In the grease-filled gear case that rolls a robot's forearm, this shaft takes the turn from a large wheel and passes it to the next one. Measured from the rear wall's face, it runs in two ball bearings of 10 mm bore and 6 mm width, one behind 0 and one beyond 38; it carries a wheel of 12 mm bore from 2 to 10, with a 4 × 4 × 8 key, and drives a wheel of 64 teeth, module 1, which lies from 11 to 19 with its axis 41 mm away. The torque peaks at 7.5 N·m, at up to 1,340 rpm and in both directions. The shop makes 1,500 a year and can't grind teeth.

A centre distance of 41 mm with 64 teeth leaves 18 for the pinion. That is small enough to cut into the shaft itself, which removes one fit and its runout. At the peak its teeth carry 7.5 / 0.009 = 830 N, so I use 16MnCr5 and case harden it.

The teeth run from 10 to 20, past both sides of the driven wheel. Next to them the shaft is 12 and 13 mm thick, less than the 15.5 mm root circle, so the hob runs out freely. These steps also shoulder the bearings.

The wheel's seat is 12.03 mm for a press fit in the 12 mm bore. The key slot ends 1 mm short of the pinion.

Hardening bends the shaft a little, and the teeth can't be ground afterwards. So the seats are ground last, in a chuck that grips the teeth at their pitch circle, and run true to them.

The part in CadQuery (millimetres):

```python
"""J4 second shaft. It lies along z, and the rear wall's face, the brief's 0, is at z = 103."""

from math import acos, cos, degrees, pi, radians, sin, tan
import cadquery as cq


class Gear:
    def __init__(self, module, teeth, start, end, thin=0.02):
        self.module = module
        self.teeth = teeth
        self.start = start
        self.end = end
        self.thin = thin  # its teeth's share of the backlash

    @property
    def r(self):
        return self.module * self.teeth / 2

    @property
    def tip(self):
        return self.module * (self.teeth + 2)


def polar(r, angle):
    return r * cos(radians(angle)), r * sin(radians(angle))


WHEEL_KEY = (4, 4, 8)
CASE_FLOOR = 103
CASE_FACE = 141
J4_PINION_2 = Gear(1, 18, 113, 123)
WHEEL_BORE, WHEEL_SEAT, JOURNAL = 12, 12.03, 10.005
START, END = 97, 147
LEAD = 0.3  # chamfer on each outer corner


def turned_blank():
    """The turned shape, revolved from its (radius, z) profile."""
    journal, seat, tip, collar = JOURNAL / 2, WHEEL_SEAT / 2, J4_PINION_2.tip / 2, 13 / 2
    profile = [
        (0, START),
        (journal - LEAD, START), (journal, START + LEAD), (journal, CASE_FLOOR),
        (seat - LEAD, CASE_FLOOR), (seat, CASE_FLOOR + LEAD), (seat, J4_PINION_2.start),
        (tip - LEAD, J4_PINION_2.start), (tip, J4_PINION_2.start + LEAD),
        (tip, J4_PINION_2.end - LEAD), (tip - LEAD, J4_PINION_2.end),
        (collar, J4_PINION_2.end), (collar, CASE_FACE - LEAD), (collar - LEAD, CASE_FACE),
        (journal, CASE_FACE), (journal, END - LEAD), (journal - LEAD, END),
        (0, END),
    ]
    return cq.Workplane("XZ").polyline(profile).close().revolve(360, (0, 0), (0, 1))


def key_slot(d, key, z):
    """The slot of a parallel key in a shaft, on +x."""
    wide, high, long = key
    floor = d / 2 + 1.8 - 0.2 - high  # the hub's keyway is 1.8 deep (DIN 6885)
    return (
        cq.Workplane("YZ", origin=(floor, 0, z))
        .slot2D(long, wide, 90)
        .extrude(d / 2 + 0.1 - floor)
    )


def cut_teeth(body, gear):
    """Cuts the gaps of a 20 degree involute wheel; a tooth stands on +x."""
    base, root, tip = gear.r * cos(radians(20)), gear.r - 1.25 * gear.module, gear.tip / 2 + gear.module / 5

    def half_tooth(r):
        pressure = acos(min(base / r, 1))
        return degrees((pi * gear.module / 2 - gear.thin) / (2 * gear.r) + tan(radians(20)) - radians(20) - tan(pressure) + pressure)

    middle = 180 / gear.teeth
    right, left = [
        [polar(r, middle + s * (middle - half_tooth(r))) for r in (root, base, (base + tip) / 2, tip)]
        for s in (-1, 1)
    ]
    gap = (
        cq.Workplane("XY", origin=(0, 0, gear.start))
        .moveTo(*right[0])
        .lineTo(*right[1])
        .threePointArc(right[2], right[3])
        .lineTo(*left[3])
        .threePointArc(left[2], left[1])
        .lineTo(*left[0])
        .close()
        .extrude(gear.end - gear.start)
    )
    for k in range(gear.teeth):
        body = body.cut(gap.rotate((0, 0, 0), (0, 0, 1), k * 360 / gear.teeth))
    return body


# The key's slot lies under the wheel, 1 mm off the pinion.
slot = key_slot(WHEEL_BORE, WHEEL_KEY, J4_PINION_2.start - 1 - WHEEL_KEY[2] / 2)

result = cut_teeth(turned_blank().cut(slot), J4_PINION_2)
```
